Design the main sheet of the door for a gas box 600 mm wide and 800 mm high. Separate caps close its top and bottom.

Shut, its back stands 4 mm off the box's front flange, on a sponge seal 8 mm wide. The hinge pins are 13 mm in from the right edge, 17 mm in front of the flange. Fixed hinge arms inside the door reach 23 mm ahead of the pins. It opens 90°.

From the bottom centre, seen from the front: a 266 x 496 mm glass pane, bedded 8 mm all round, is centred 65 mm right, 450 mm up. A latch pocket, 155 x 110 mm inside, is centred 165 mm left, 398 mm up.

Extract draws 100 m³/h in through the door, at 1 m/s or more. The suction must read clearly on a 0 to 250 Pa gauge. Air must enter below the lowest gas joint, 285 mm up. The door must contain a fire. 200 a year, indoors.

The door is a cover, an air inlet and a housing for its own hinges. One blank of 3 mm DC01, which can stand a fire, is laser-cut, folded and powder-coated. At 200 a year a press die wouldn't pay.

The section is 41 mm deep, so the front's inner face clears the hinge arms by 2 mm. The upright edges have 20 mm bevels, then sides and 22 mm lips that carry the seal.

The bends' 6 mm outside radius matters at the hinge. A sharp rear corner would swing 18.4 mm from the pin and hit the flange 17 mm away. The rounded one reaches 15.9 mm.

The window is 250 x 480 mm, which leaves the pane its 8 mm bed. The latch cut-out matches the pocket's inside.

Fifty slots of 32 x 3 mm, 70 to 136 mm up, give 4,700 mm². Air enters at 0.0278 / 0.0047 = 5.9 m/s. With a discharge factor of 0.62 that takes about 55 Pa, over a fifth of the gauge's scale.

The part in CadQuery (millimetres):

```python
"""Door."""

import cadquery as cq

WIDE = 600
HIGH = 800
T = 3
DOOR, BEVEL, SEAM = 45, 20, 4
LIP = 22
WINDOW_X, WINDOW_Z, WINDOW_W, WINDOW_H, WINDOW_R = 65, 450, 250, 480, 12
SLOT_L, SLOT_W, SLOT_Z, SLOT_PITCH, SLOT_COUNT = 32, 3, 103, (45, 7), (5, 10)
POCKET_X, POCKET_Z, POCKET_W, POCKET_H = -165, 398, 155, 110

DOOR_SIDE = [(WIDE / 2 - BEVEL, -DOOR), (WIDE / 2, BEVEL - DOOR), (WIDE / 2, -SEAM)]
DOOR_PLAN = [(-x, y) for x, y in DOOR_SIDE[::-1]] + DOOR_SIDE

# Bent sheet, open at the back between the lips
door = (
    cq.Workplane("XY")
    .polyline(DOOR_PLAN)
    .close()
    .extrude(HIGH)
    .edges("|Z")
    .fillet(2 * T)
    .faces("|Z")
    .shell(-T)
)
back = (
    cq.Workplane("XY")
    .box(WIDE - 2 * LIP, T, HIGH, centered=(True, False, False))
    .translate((0, -SEAM - T, 0))
)

# Openings in the front
front = cq.Workplane("XZ", origin=(0, -DOOR, 0))
window = (
    front.center(WINDOW_X, WINDOW_Z)
    .rect(WINDOW_W, WINDOW_H)
    .extrude(-T)
    .edges("|Y")
    .fillet(WINDOW_R)
)
pocket = front.center(POCKET_X, POCKET_Z).rect(POCKET_W, POCKET_H).extrude(-T)
slots = (
    front.center(WINDOW_X, SLOT_Z)
    .rarray(*SLOT_PITCH, *SLOT_COUNT)
    .slot2D(SLOT_L, SLOT_W)
    .extrude(-T)
)

result = door.cut(back).cut(window).cut(pocket).cut(slots)
```
